- It closes the top of a truck's sensor column, and carries a navigation scanner, a camera and a plastic cap.
- Datum: the scanner's vertical axis, x forward, and the column's top edge.
- The column is 3 mm steel, from x = 8 to 128 and 88 to each side.
- The scanner (0.8 kg) stands on top, on two M5 screws at y = ±48.
- The camera (0.2 kg) hangs underneath at x = −70, on two M4 screws from above at y = ±22, with its lead in the middle.
- The cap's inner wall runs from x = −109 to 133. It is 182 wide from x = −4 forward, and tapers to 72 at the rear. Its two front corners are rounded by 5, the other four by 21.
- Four M4 screws hold the cap from the sides, at x = 20 and 116, 4 mm above the column's edge.
- Two leads come up inside the column. The scanner must stay level.
- 60 a year.

The cap's screws enter from the sides, so the floor's edge has to hold their threads. That sets the thickness: 8 mm plate leaves 2 mm of steel above and below an M4 thread. The same 8 mm gives the scanner's M5 screws a full thread without nuts.

It is laser-cut from S235, drilled and tapped, and welded on the column. The scanner's axis lies only 8 mm behind the column's rear wall, so it stands almost on the wall itself. Only the light camera hangs out on the overhang.

The outline follows the cap's inner wall with 0.5 mm of play all round, for paint and the plastic's shrinkage. An opening of 60 × 100, inside the column's outline, lets the leads up. The camera has two holes of 4.5, and one of 14 for its lead.

CAD program (build123d, mm):

```python
"""Head floor. Drawn in the truck's place: x runs from its rear face and z from the ground, so the scanner's axis is at x = 580 and the column's top edge at z = 2880."""

import math
from build123d import *

X, Y, Z = Vector(1, 0, 0), Vector(0, 1, 0), Vector(0, 0, 1)
SUB = Mode.SUBTRACT
SIDES = (-1, 1)  # right, left
CLEAR = {3: 3.4, 4: 4.5, 5: 5.5, 6: 6.6, 8: 9, 10: 11, 12: 13.5, 16: 17.5, 20: 22, 24: 26}
HEAD_Z0 = 2880
HEAD_FLOOR_T = 8
CAP_WALL = 3
CAP_PLAY = 0.5  # all round the head's floor, for the nylon cap's shrinkage and both coats
VISOR_X, VISOR_HALF, HEAD_X0, HEAD_X1, HEAD_HALF = 468, 38, 575, 716, 94
NAVIGATOR_X, DOME_X = 580, 510


def facing(point, normal, x_dir=None):
    """A place whose z axis points along normal."""
    normal = Vector(normal).normalized()
    x_dir = x_dir or (X if abs(normal.Z) > 0.999 else Z.cross(normal))
    return Location(Plane(Vector(point), x_dir=x_dir, z_dir=normal))


def grid(xs, ys, z=0):
    return [Pos(x, y, z) for x in xs for y in ys]


def on(bases, places):
    """The places of a piece, for each copy of that piece."""
    return [base * at for base in bases for at in places]


def mirrored(half):
    """A whole outline from its half at positive second coordinates."""
    return [*half, *((c[0], -c[1], *c[2:]) for c in reversed(half))]


def rounded(before, corner, after, radius):
    """Start, middle and end of the arc that rounds a corner."""
    back, ahead = (before - corner).normalized(), (after - corner).normalized()
    half = math.radians(back.get_angle(ahead)) / 2
    middle = corner + (back + ahead).normalized() * (radius / math.sin(half) - radius)
    return corner + back * (radius / math.tan(half)), middle, corner + ahead * (radius / math.tan(half))


def outline(*corners, mode=Mode.ADD):
    """A polygon in the open sketch; a third number is that corner's radius."""
    points = [Vector(c[0], c[1]) for c in corners]
    turns = [rounded(points[k - 1], p, points[(k + 1) % len(points)], corners[k][2]) if len(corners[k]) > 2 else (p,) for k, p in enumerate(points)]
    edges = []
    for last, turn in zip(turns[-1:] + turns, turns):
        if (turn[0] - last[-1]).length > 1e-6:
            edges.append(Edge.make_line(last[-1], turn[0]))
        if len(turn) > 1:
            edges.append(Edge.make_three_point_arc(*turn))
    add(Face(Wire(edges)), mode=mode)


def rectangle(x0, x1, y0, y1, radius=0, mode=Mode.ADD):
    outline(*[(x, y, radius) if radius else (x, y) for x, y in ((x0, y0), (x1, y0), (x1, y1), (x0, y1))], mode=mode)


def holes(d, places, depth, skip=0):
    """A hole down each place's z axis; it begins skip below the place."""
    with Locations(*[at * Pos(0, 0, -skip) for at in places]):
        Cylinder(d / 2, depth, align=(Align.CENTER, Align.CENTER, Align.MAX), mode=SUB)


HEAD_FLOOR_Z = HEAD_Z0 + HEAD_FLOOR_T
cap_screws = [facing((x, s * HEAD_HALF, HEAD_Z0 + HEAD_FLOOR_T / 2), Y * s) for s in SIDES for x in (600, 696)]
navigator, dome = Pos(NAVIGATOR_X, 0, HEAD_FLOOR_Z), Pos(DOME_X, 0, HEAD_Z0)
NAVIGATOR_SCREWS, DOME_SCREWS = grid((0,), (-48, 48)), grid((0,), (-22, 22))


def head_outline(inset=0):
    outline(*mirrored([(VISOR_X, VISOR_HALF, 24), (HEAD_X0, HEAD_HALF, 24), (HEAD_X1, HEAD_HALF, 8)]))
    if inset:
        offset(amount=-inset)


with BuildPart() as floor:
    with BuildSketch(Plane.XY.offset(HEAD_Z0)):
        head_outline(CAP_WALL + CAP_PLAY)
        rectangle(632, 692, -50, 50, 10, SUB)
    extrude(amount=HEAD_FLOOR_T)
    holes(4, cap_screws, 12, CAP_WALL + CAP_PLAY)
    holes(5, on([navigator], NAVIGATOR_SCREWS), HEAD_FLOOR_T)
    holes(CLEAR[4], on([dome], DOME_SCREWS), HEAD_FLOOR_T, -HEAD_FLOOR_T)
    holes(14, [dome], HEAD_FLOOR_T, -HEAD_FLOOR_T)

result = floor.part
```
